The rear platen of our die casting machine stands on two sliding shoes, one under each foot. Each carries about 14 kN.

The platen is shifted up to 400 mm at 3.5 mm/s when dies are changed. It also creeps about 0.9 mm back and forth at every locking, 80 times an hour, as the tie bars stretch. The shoe is fixed to the foot and slides on a hardened, ground way 100 mm wide.

From the middle of the foot: the sole is 230 mm long and 100 mm wide, and lies 15 mm above the way. Metered oil arrives through a 10 mm hole at the centre of the sole. Two tapped M8 holes, 24 mm deep, lie 70 mm before and behind it along the way. Spat metal and dried die spray lie on the way, so a rubber wiper strip, 8 mm wide and 7 mm high, has to run ahead of the shoe at both ends. Make 120 a year.

Short, slow strokes under steady load call for a bearing metal that survives thin oil films, so the shoe is CuSn12 bronze on the hardened way. The bronze wears first, and it is the cheaper piece to change. It is milled from cast flat to 220 x 100 x 15 mm. After grooves, screw holes and the stepped ends about 17,500 mm² still bears: 14,000 N / 17,500 mm² = 0.80 MPa.

A 5 mm hole meets the oil feed. From it 6 mm grooves, 1.5 mm deep, spread the oil in an H. They stop short of the edges, so the oil has to pass under the bearing face to get out.

A groove 8 mm wide and 6 mm deep crosses the shoe 10 mm from each end and holds the wiper. Outside it stands a strip of bronze 6 mm wide. At full height this strip would run on the way ahead of the wiper and meet the spat metal first, so both end strips are milled back 2 mm from the sliding face. The 4 mm of wall that is left still backs the rubber.

Two M8 cap screws hold the shoe from below. Their heads are sunk 2 mm under the sliding face, so they stay clear of the way as the bronze wears.

CAD program (OpenSCAD, mm):

```openscad
// Shoe.

$fn = 96;
eps = 0.01;

CLEAR = 9;         // M8, ISO 273
COUNTERBORE = 15;  // M8
WAY_W = 100;
SHOE_T = 15;
SHOE_L = 220;
SHOE_SCREWS = [-70, 70];
SHOE_GROOVE = [6, 1.5, 35, 37];  // width, depth, half the spacing, reach across the way
WAY_WIPER = [8, 6];  // width, depth of its groove
WAY_WIPERS = [-100, 100];
END_STEP = 2;  // the strips outside the wipers lie this far back from the sliding face

// A hole along z from a to b.
module hole(d, a, b) {
    translate([0, 0, a]) cylinder(d = d, h = b - a);
}

// Counterbored hole for a cap screw whose head bears at seat.
module sunk_hole(face, seat, end) {
    hole(COUNTERBORE, face - eps, seat);
    hole(CLEAR, seat - eps, end + eps);
}

// A rectangle with round corners.
module rounded(w, h, r) {
    offset(r = r) square([w - 2 * r, h - 2 * r], center = true);
}

module slot(length, w) {
    hull()
        for (y = [-1, 1] * (length - w) / 2)
            translate([0, y]) circle(d = w);
}

// A groove of the given depth in the sliding face.
module groove(depth) {
    translate([0, 0, -SHOE_T - eps])
        linear_extrude(depth + eps) children();
}

// Oil grooves, the grooves of two wipers, and the steps outside them.
module shoe_face() {
    w = SHOE_GROOVE[0];
    depth = SHOE_GROOVE[1];
    half = SHOE_GROOVE[2];
    across_way = SHOE_GROOVE[3];

    hole(5, -SHOE_T - eps, eps);
    groove(depth) {
        for (x = [-half, half])
            translate([x, 0]) slot(2 * across_way + w, w);
        square([2 * half, w], center = true);
    }
    groove(WAY_WIPER[1])
        for (x = WAY_WIPERS)
            translate([x, 0]) square([WAY_WIPER[0], WAY_W + 2 * eps], center = true);
    groove(END_STEP)  // from the middle of each wiper outward
        for (x = [-1, 1] * SHOE_L / 2)
            translate([x, 0]) square([SHOE_L - 2 * WAY_WIPERS[1], WAY_W + 2 * eps], center = true);
}

difference() {
    translate([0, 0, -SHOE_T])
        linear_extrude(SHOE_T) rounded(SHOE_L, WAY_W, 5);
    for (x = SHOE_SCREWS)
        translate([x, 0, 0]) sunk_hole(-SHOE_T, -5, 0);
    shoe_face();
}
```
